The top plate of an equipment cabinet rests on pads, which leaves an open slot 16 mm high between the frame's upper side rail and the plate. Dust and fingers must be kept out along the left and right sides.

- Two a cabinet, 40 a year.
- Free length between the corner legs: 1,210 mm. The part lies against the side rail's inner face; the rail is 80 mm high, with corners rounded to 6 mm.
- Three rails butt against that face, their tops level with the side rail's. Measured from the middle of the side: one 80 mm wide at 240 mm towards the front, one 40 mm wide at 460 mm towards the front, one 40 mm wide at 520 mm towards the rear.
- The plate must rest on its pads only, so the part may not touch it.
- It carries no load. Indoor use, painted with the frame.

This is a cover strip with no load, so 1.5 mm DC01 sheet is enough. It is laser-cut flat, welded to the side rail and powder coated with the frame.

The strip is 1,200 mm long and 36 mm high. Its top edge stays 0.5 mm under the plate, so a small error in welding doesn't lift the plate off its pads. That leaves 20.5 mm of overlap on the side rail. The rail's top corner is rounded to 6 mm, so 14.5 mm of this lies flat for the welds.

A strip exactly as long as the space between the legs, 1,210 mm, won't go in if the welded frame comes out any shorter. The welds between the side rail and the legs also take about 3 mm at each end. So the strip is 10 mm shorter than that space, 5 mm at each end. In a frame that is 3 mm short, this still leaves 3.5 mm at each end.

Three notches let the crossing rails through. Each is 10 mm wider than its rail, which makes them 90, 50 and 50 mm wide, and ends 0.5 mm above it. A notch only 1 mm wider than its rail is too tight: it leaves 0.5 mm on each side, where the fillet weld of the rail takes about 3 mm, so the strip can't lie against the side rail. With the welds on top of the rails ground flush, the strip then drops over rails that are already welded. A band 15 mm high runs on above the notches. It closes the slot there too, and keeps the strip in one piece.

The strip alone stops fingers, but lets fine dust through the 0.5 mm under the plate and above the crossing rails, and through the gaps of 5 mm beside these rails and at both ends. These are filled with a soft sealant from inside the cabinet, after the plate is screwed down, so that the plate still rests on its pads only. If the plate is ever taken off, the sealant must be cut and renewed.

The model, in CadQuery:

```python
"""Side upstand."""

import cadquery as cq

BOTH = (-1, 1)
CABINET_AT = (60, -30)
CABINET = 1370
TUBE = 80
PAD_T = 16
BAY_W = CABINET - 2 * TUBE
PANEL_T = 1.5
X_GAUGE = 980
CROSS_RAIL_AT, BED_RAIL_W, BED_RAIL_AT = -240, 40, [s * X_GAUGE / 2 - CABINET_AT[1] for s in BOTH]
UPSTAND_H, UPSTAND_GAP = 36, 0.5  # soft sealant fills the gap once the plate is screwed down
WELD_ROOM = 5  # at each end, and on each side of a crossing rail

strip = (
    cq.Workplane("XY")
    .workplane(offset=-UPSTAND_H)
    .box(PANEL_T, BAY_W - 2 * WELD_ROOM, UPSTAND_H, centered=(True, True, False))
)

for y, width in ((CROSS_RAIL_AT, TUBE), *((y, BED_RAIL_W) for y in BED_RAIL_AT)):
    notch = (
        cq.Workplane("XY", origin=(0, y, -UPSTAND_H))
        .rect(PANEL_T, width + 2 * WELD_ROOM)
        .extrude(UPSTAND_H + 2 * UPSTAND_GAP - PAD_T)
    )
    strip = strip.cut(notch)

result = strip
```
